- Keeps fingers that reach through an air-outlet grille off a hot silencer, and lets the cooling air out.
- Datum: the grille's centre, on the inner face of a 1.9 mm steel end panel. The shield is carried by this panel.
- Grille: 469 mm wide, 135 mm high, cells 47 x 22.5 mm.
- Silencer: a horizontal cylinder, 200 mm in diameter, behind the grille's whole width. Its axis is 59 mm above the datum and 148 mm behind the panel.
- Room: the panel's folded top edge is 164 mm above the datum; another baffle begins 186 mm below it.
- Take a finger as 80 mm long.
- Hot radiator air, exhaust heat, and some rain.
- 400 a year.

The silencer's skin is only 48 mm behind the panel, within reach of an 80 mm finger. A plate has to stand between them without shutting the grille.

The shield is a shallow channel, 490 mm wide and 248 mm high. Its two side walls are 30 mm deep. They stand outside the grille's 469 mm and are welded to the panel. That leaves an air gap of 28.5 mm behind the cells, and 18 mm from the shield to the silencer.

Top and bottom are open. The panel's folded edge is close above, so most of the air comes from below, through 487 x 28.5 mm.

The plate rises 92 mm above the highest cells, more than a finger's length. Below the lowest cells it reaches 20 mm. A straight finger can slip under there, but the silencer has curved away and is still more than 80 mm off.

Two bends in laser-cut 1.52 mm DC01 make the whole part.

The part in build123d (millimetres):

```python
"""Heat shield. Keeps fingers that come through the top grille off the silencer.

The origin is the middle of the plate's face toward the silencer: 36 above the brief's datum, and 30 behind it. y is up, and z points to the panel."""

import math
from build123d import *

PX = (1, 0, 0)
PY = (0, 1, 0)
UP = (0, 0, 1)
THIN_T = 1.52
END_HOOD_W = 490
HEAT_SHIELD_H = 248
HEAT_SHIELD_DEPTH = 30


def point(location, x=0, y=0, z=0):
    return (location * Pos(x, y, z)).position


def way(location, direction):
    return point(location, *direction) - point(location)


def outline(*points):
    """A closed sketch through points (u, v); a third number rounds that corner."""
    spots, runs = [Vector(p[0], p[1]) for p in points], []
    for k, (p, spot) in enumerate(zip(points, spots)):
        back, on = (spots[k - 1] - spot).normalized(), (spots[(k + 1) % len(spots)] - spot).normalized()
        r, half = p[2] if len(p) > 2 else 0, math.radians(back.get_angle(on)) / 2
        runs.append([spot + back * (r / math.tan(half)), spot + (back + on).normalized() * (r / math.sin(half) - r), spot + on * (r / math.tan(half))] if r else [spot])
    edges = [Edge.make_three_point_arc(*run) for run in runs if len(run) == 3]
    edges += [Edge.make_line(a[-1], b[0]) for a, b in zip(runs, runs[1:] + runs[:1]) if (a[-1] - b[0]).length > 1e-6]
    return Face(Wire(edges))


def span(u0, u1, v0, v1, r=0):
    return outline((u0, v0, r), (u1, v0, r), (u1, v1, r), (u0, v1, r))


def rect(width, height, r=0, middle=(0, 0)):
    return span(middle[0] - width / 2, middle[0] + width / 2, middle[1] - height / 2, middle[1] + height / 2, r)


def beside(line, t):
    """The line that runs t to the left of a line, and the way in which each corner turns."""
    spots = [Vector(p) for p in line]
    ways = [(b - a).normalized() for a, b in zip(spots, spots[1:])]
    pairs = list(zip(ways[:1] + ways, ways + ways[-1:]))
    moved = [spot + Vector(UP).cross(a + b) * (t / (1 + a.dot(b))) for spot, (a, b) in zip(spots, pairs)]
    return [(p.X, p.Y) for p in moved], [round(a.cross(b).Z, 6) for a, b in pairs]


def folded(line, t, radius=None):
    """The section of a bent sheet that lies to the left of a line."""
    (other, turns), r = beside(line, t), radius or t
    return outline(*[(*p, r + t if turn > 0 else r if turn else 0) for p, turn in zip(line, turns)],
                   *[(*p, r if turn > 0 else r + t if turn else 0) for p, turn in zip(other, turns)][::-1])


def pad(sketch, axis, start, end, where=Location(), mode=Mode.ADD):
    """Extrudes sketches along an axis. Their u and v are y and z for X, x and z for Y, x and y for Z."""
    plane, direction = {"X": (Plane.YZ.offset(start), PX), "Y": (Plane.XZ.offset(-start), PY), "Z": (Plane.XY.offset(start), UP)}[axis]
    faces = [where * plane.location * face for face in (sketch if isinstance(sketch, list) else [sketch])]
    extrude(faces, amount=end - start, dir=way(where, direction), mode=mode)


def flange(turn, reach, v0, v1, height, t, lip=0):
    """Folds a wall up from a sheet on the XY plane, its outside at x = reach before it is turned about z. A positive lip folds inward, a negative one outward."""
    top = height - t * (lip < 0)
    pad(folded([(reach - 3 * t, 0), (reach, 0), (reach, top), *([(reach - lip, top)] if lip else [])], t), "Y", v0, v1, Rot(0, 0, turn))


def tray(width, height, depth, t, lips=(0, 0, 0, 0)):
    """A sheet with walls at +x, +y, -x and -y; each has the lip given, or is left off for None. The corners are closed for welding."""
    pad(rect(width - 2 * t * sum(lip is not None for lip in lips[::2]), height - 2 * t * sum(lip is not None for lip in lips[1::2]),
             middle=[t * ((lips[k] is None) - (lips[k + 2] is None)) for k in (0, 1)]), "Z", 0, t)
    for k, lip in enumerate(lips):
        if lip is not None:
            reach, half = (width / 2, height / 2) if k % 2 == 0 else (height / 2, width / 2)
            before, after = lips[k - 1] is not None, lips[(k + 1) % 4] is not None
            flange(90 * k, reach, 2 * t * before - half, half - 2 * t * after, depth, t, lip)
            pad(span(reach - t, reach, (t + 0.2) * before - half, half - (t + 0.2) * after), "Z", 2 * t, depth - 2 * t * bool(lip), Rot(0, 0, 90 * k))


with BuildPart() as shield:
    tray(END_HOOD_W, HEAT_SHIELD_H, HEAT_SHIELD_DEPTH, THIN_T, (0, None, 0, None))

result = shield.part
```
